Each steering shaft has two universal joints, so 40,000 of these are needed a year. The part links two yokes through four needle cups on two axes at right angles. From the centre, each cup's mouth is at 12 mm and its thrust dimple at 19.8 mm; the needles leave a 10.01 mm bore. A rubber seal, 9.5 mm in its bore and 2.4 mm high, has to be squeezed to 1.9 mm against the cup's mouth. The yokes' ears, bored 15.97 mm for the cups, come in to 13.5 mm and slope back to 17 mm at their tips, and the part is tilted in between them. It carries 100 N m, and 300 N m once, at bends of up to 30°, and rocks at every turn of the wheel for the life of the car.

Needles run directly on the journals, so these must be hard and ground. The cross is drop forged in 16MnCr5, turned, carburised and ground to 10 mm, 0.01 mm under the needles' bore.

At 100 N m and a 30° bend, each journal takes 100/0.032/cos 30° = 3.6 kN at 16 mm from the centre. Its root is 5.9 mm further in, so the bending stress is 3,600 × 5.9/98 = 217 MPa, and about 650 MPa at 300 N m. A 0.5 mm radius eases the root.

The shoulder, 12.5 mm across, is at 10.1 mm, which leaves the seal its 1.9 mm. The tips are 39.54 mm apart: 0.06 mm of end play between the dimples, so that scatter in the cups' depth does not bind the joint.

The body is a 19 mm ball flattened to 13.5 mm, with a shallow dish in each face. It stays clear of the ears while the cross is tilted in.

CAD program (FreeCAD, mm):

```python
"""Cross."""

import math

import FreeCAD as App
import Part
from FreeCAD import Vector

JOURNAL_D, JOURNAL_EDGE, SHOULDER_D, SHOULDER = 10, 0.5, 12.5, 10.1
BALL_D, CROSS_T, DISH_R, DISH_DEPTH = 19, 13.5, 12, 1
CUP_FLOOR = 20
DIMPLE_H = 0.2
END_PLAY = 0.06
THRUST_AT = CUP_FLOOR - DIMPLE_H
JOURNAL_END = THRUST_AT - END_PLAY / 2

ORIGIN = Vector(0, 0, 0)


def cross_body():
    ball = Part.makeSphere(BALL_D / 2)
    ball.rotate(ORIGIN, Vector(0, 0, 1), 45)
    ball.rotate(ORIGIN, Vector(1, 0, 0), 90)
    slab = Part.makeBox(
        2 * BALL_D, CROSS_T, 2 * BALL_D, Vector(-BALL_D, -CROSS_T / 2, -BALL_D)
    )
    dishes = [
        Part.makeSphere(DISH_R, Vector(0, side * (CROSS_T / 2 - DISH_DEPTH + DISH_R), 0))
        for side in (1, -1)
    ]
    return ball.common(slab).cut(dishes)


r = JOURNAL_D / 2
bend = JOURNAL_EDGE * (1 - math.sqrt(0.5))
shoulder = Vector(SHOULDER_D / 2, 0, SHOULDER)
arc_start = Vector(r + JOURNAL_EDGE, 0, SHOULDER)
arc_mid = Vector(r + bend, 0, SHOULDER + bend)
arc_end = Vector(r, 0, SHOULDER + JOURNAL_EDGE)
edge_start = Vector(r, 0, JOURNAL_END - JOURNAL_EDGE)
edge_end = Vector(r - JOURNAL_EDGE, 0, JOURNAL_END)
tip = Vector(0, 0, JOURNAL_END)

half = [
    Part.makeLine(shoulder, arc_start),
    Part.Arc(arc_start, arc_mid, arc_end).toShape(),
    Part.makeLine(arc_end, edge_start),
    Part.makeLine(edge_start, edge_end),
    Part.makeLine(edge_end, tip),
]
other_half = [edge.mirror(ORIGIN, Vector(0, 0, 1)) for edge in reversed(half)]
axis = Part.makeLine(tip, Vector(0, 0, -JOURNAL_END))
side_line = Part.makeLine(Vector(SHOULDER_D / 2, 0, -SHOULDER), shoulder)
profile = Part.Face(Part.Wire(half + [axis] + other_half + [side_line]))
arm = profile.revolve(ORIGIN, Vector(0, 0, 1), 360)

cross = cross_body()
for turn in (0, 90):
    turned = arm.copy()
    turned.rotate(ORIGIN, Vector(0, 1, 0), turn)
    cross = cross.fuse(turned)

result = cross
Part.show(result)
```
